Users read a pipette's volume through this part, on four number drums 10.6 mm across. It also closes the opening through which the lock slider was fitted, so it must stay put without glue or tools.

Datum: bottom edge and front face of the seat in the front panel.

- **Seat:** 7.66 × 22.06 mm with 0.8 mm corners, open right through. It is 1.1 mm deep, and each side leans in 0.3 mm over that depth.
- **Places to catch, at ±2.7 mm from the middle:** above the seat, the panel's rear face; below it, two ledges 1.2 mm wide that end 5 mm behind that face.
- **Drums:** their fronts stand 2.2 mm behind the datum. The lowest covers heights 1.6 to 4.2 mm and needs an index mark, as it is read between figures.
- **Lock slider:** its shoe comes down to 0.8 mm above the seat, behind the panel.

It is wiped with 70% ethanol and steamed at 121 °C for 20 minutes. We need 50,000 a year.

The drums must be read clearly, and the pane must lock itself into a seat with no floor. I mould it in clear PC, which stands 121 °C and bends far enough for a snap.

The pane is 7.6 × 22 mm and 1.1 mm thick, 0.03 mm smaller than its seat all round. Its long sides lean in by 0.3 mm, so it wedges in the seat and cannot be pushed through on to the drums.

The two ends are held differently:
- **Top:** two short barbs hook directly behind the panel. They are too short to bend, so this end goes in first, aslant. They rise only 0.4 mm, clear of the slider's shoe.
- **Bottom:** two barbs stand on arms about 5 mm long and 1.1 mm thick. Snapping in strains them by about 1.5 × 1.1 × 0.4/5² = 2.6%, which PC takes once.

The arms narrow by 3° a side toward their tips, so the mould's halves can shut along them without a slide. A groove 0.3 mm wide and 0.15 mm deep in the back is the index for the lowest drum.

The model, in CadQuery:

```python
"""Window. Its upper barbs are hooked in first; the lower ones stand on arms, and snap.

z counts from the foot of the pipette's handle and y from the plunger's axis; the front faces -y.
The seat's bottom edge is at z = 49.47, its front face at y = -18.
"""

import cadquery as cq

SHUT_OFF = 3  # lean of the edges along which a mould's halves shut on each other
PLAY = 0.2  # across a running fit
BARB = 0.4
BARB_L = 1.4
WINDOW_H, WINDOW_L, WINDOW_W, WINDOW_Y, WINDOW_T = 49.5, 22, 7.6, -18, 1.1
WINDOW_BARB_X = 2.7
WINDOW_ARM_W = 1.6
WINDOW_ARM_L = 5
WINDOW_ARM_T = 1.1
LAND_Y = WINDOW_Y + WINDOW_T
WINDOW_TOP = WINDOW_H + WINDOW_L
BRIDGE_H = 70.1
RING_PITCH = 5
DRUM_L = 2.6
TOOTH_L = 1.2
RINGS_H = BRIDGE_H - 4 * RING_PITCH - PLAY


def window_outline():
    """The pane without its barbs: its long sides lean in, as the seat's do."""
    half, lean = WINDOW_W / 2, 0.3
    sides = (
        cq.Workplane("XY", origin=(0, 0, WINDOW_H - 1))
        .polyline([(half, WINDOW_Y), (half - lean, LAND_Y), (lean - half, LAND_Y), (-half, WINDOW_Y)])
        .close()
        .extrude(WINDOW_L + 2)
    )
    return (
        cq.Workplane("XZ", origin=(0, WINDOW_Y, WINDOW_H + WINDOW_L / 2))
        .rect(WINDOW_W, WINDOW_L)
        .extrude(-WINDOW_T)
        .edges("|Y")
        .fillet(0.8)
        .intersect(sides)
    )


window = window_outline()
for end, way, catch in ((WINDOW_H, -1, LAND_Y + WINDOW_ARM_L + 0.05), (WINDOW_TOP, 1, LAND_Y + 0.05)):
    hook = [(LAND_Y, 0), (catch, 0), (catch, BARB), (catch + 0.35, BARB), (catch + 1.15, -0.2), (catch + 1.15, -WINDOW_ARM_T), (LAND_Y, -WINDOW_ARM_T)]
    for x in (WINDOW_BARB_X, -WINDOW_BARB_X):
        # it narrows toward its tip
        taper = (
            cq.Workplane("ZX", origin=(x, LAND_Y, end))
            .rect(4, WINDOW_ARM_W)
            .extrude(catch + BARB_L - LAND_Y, taper=SHUT_OFF)
        )
        barb = (
            cq.Workplane("YZ", origin=(x - WINDOW_ARM_W / 2, 0, 0))
            .polyline([(y, end + way * h) for y, h in hook])
            .close()
            .extrude(WINDOW_ARM_W)
            .intersect(taper)
        )
        window = window.union(barb)

# index for the lowest drum
index = cq.Workplane("XY", origin=(0, LAND_Y, RINGS_H + TOOTH_L)).rect(0.3, 0.3).extrude(DRUM_L)
window = window.cut(index)

result = window
```
